x runs to the right of the turntable's axis, z up from its tilt axis; millimetres.
- Carries an insulating plate with a welding-current brush on the front of a gearbox.
- Gearbox: M5 threads at x -55 and 41, z 30.
- Insulating plate: 4 thick, spans x -45 to 39, lies flat on this part. Two M5 x 10 screws with 1 mm washers hold it, at x -16 and 29, z 27. It is moved up by as much as 24 as the brush wears.
- Live metal on the plate's back: 9 mm screw heads at x -3.5 and 16.5, z 53; 6.7 mm heads at x 0.5 and 12.5, z -4; a nut on a 16 mm washer at x -34.5, z 60. Keep 3 mm of air round all of it, over the whole travel.
- A ring turns at z 98.
- Load: 18 N from the brush, and the tug of a 13 mm cable.
- 600 a year.

The live screws decide the outline. Each group needs an opening as tall as its heads, plus the air, plus 24 mm of travel. That gives a 38 x 42 mm window for the upper pair, a notch from below for the lower pair, and a slot 23 mm wide, open at the top, for the terminal nut. The least air gap is 3.5 mm, beside the nut's washer.

The window reaches z 86, so the plate has a crest up to z 92, which still passes 6 mm under the ring.

It is flat S235, laser-cut, so openings of any shape need no tooling. At 6 mm thick it holds the M5 x 10 screws, which go 5 mm in and don't come out behind. The gearbox screws are countersunk, because the insulating plate slides over the right-hand one.

CAD program (CadQuery, mm):

```python
"""Brush bracket. Flat, with x and y as the brief's x and z; z = 0 lies on the gearbox."""

import cadquery as cq

CLEAR = {3: 3.4, 4: 4.5, 5: 5.5, 6: 6.6, 8: 9, 10: 11}  # ISO 273 medium
SUNK_HEAD = {3: (6.72, 2), 4: (8.96, 2.5), 5: (11.2, 3), 10: (22.4, 6)}  # ISO 10642: head, key
LUG_X, LUG_Z = (-55, 41), 30  # holes in the front lugs
BRACKET_T, BRACKET_X, BRACKET_Z = 6, (-64, 49), (16, 78)
BRACKET_CREST, BRACKET_WINDOW, BRACKET_NUT_HOLE, BRACKET_NOTCH = (-30, 32, 92), (38, 18), (23, 54), (26, 14)  # air round the live screws
ADJUST_X, ADJUST_Z, ADJUST_L = (-16, 29), 27, 24  # M5 threads for the insulating plate's screws, and the plate's travel
STUD_AT = (-34.5, 60)
BRUSH_X = 6.5
HOLDER_Z = 53
SEAT_SCREWS_Z = -4


def middle(span):
    return (span[0] + span[1]) / 2


def width(span):
    return span[1] - span[0]


def rounded_plate(x, y, w, h, r):
    """A plate of the bracket's thickness, centred on x and y, with rounded corners."""
    return cq.Workplane("XY").center(x, y).rect(w, h).extrude(BRACKET_T).edges("|Z").fillet(r)


bracket = rounded_plate(middle(BRACKET_X), middle(BRACKET_Z), width(BRACKET_X), width(BRACKET_Z), 1)
bracket = bracket.union(
    rounded_plate(
        middle(BRACKET_CREST), BRACKET_CREST[2] - width(BRACKET_Z) / 2, width(BRACKET_CREST), width(BRACKET_Z), 4
    )
)
for z, (w, h) in ((HOLDER_Z, BRACKET_WINDOW), (SEAT_SCREWS_Z, BRACKET_NOTCH)):
    # longer by the brush plate's travel
    bracket = bracket.cut(rounded_plate(BRUSH_X, z + ADJUST_L / 2, w, h + ADJUST_L, 4))

nut_hole_z = STUD_AT[1] - BRACKET_NUT_HOLE[0] / 2 + BRACKET_NUT_HOLE[1] / 2  # open at the top
bracket = bracket.cut(rounded_plate(STUD_AT[0], nut_hole_z, *BRACKET_NUT_HOLE, 8))

bracket = (
    bracket.faces(">Z")
    .workplane(origin=(0, 0, BRACKET_T))
    .pushPoints([(x, ADJUST_Z) for x in ADJUST_X])
    .hole(5)
    .faces(">Z")
    .workplane(origin=(0, 0, BRACKET_T))
    .pushPoints([(x, LUG_Z) for x in LUG_X])
    .cskHole(CLEAR[5], SUNK_HEAD[5][0], 90)
)

result = bracket
```
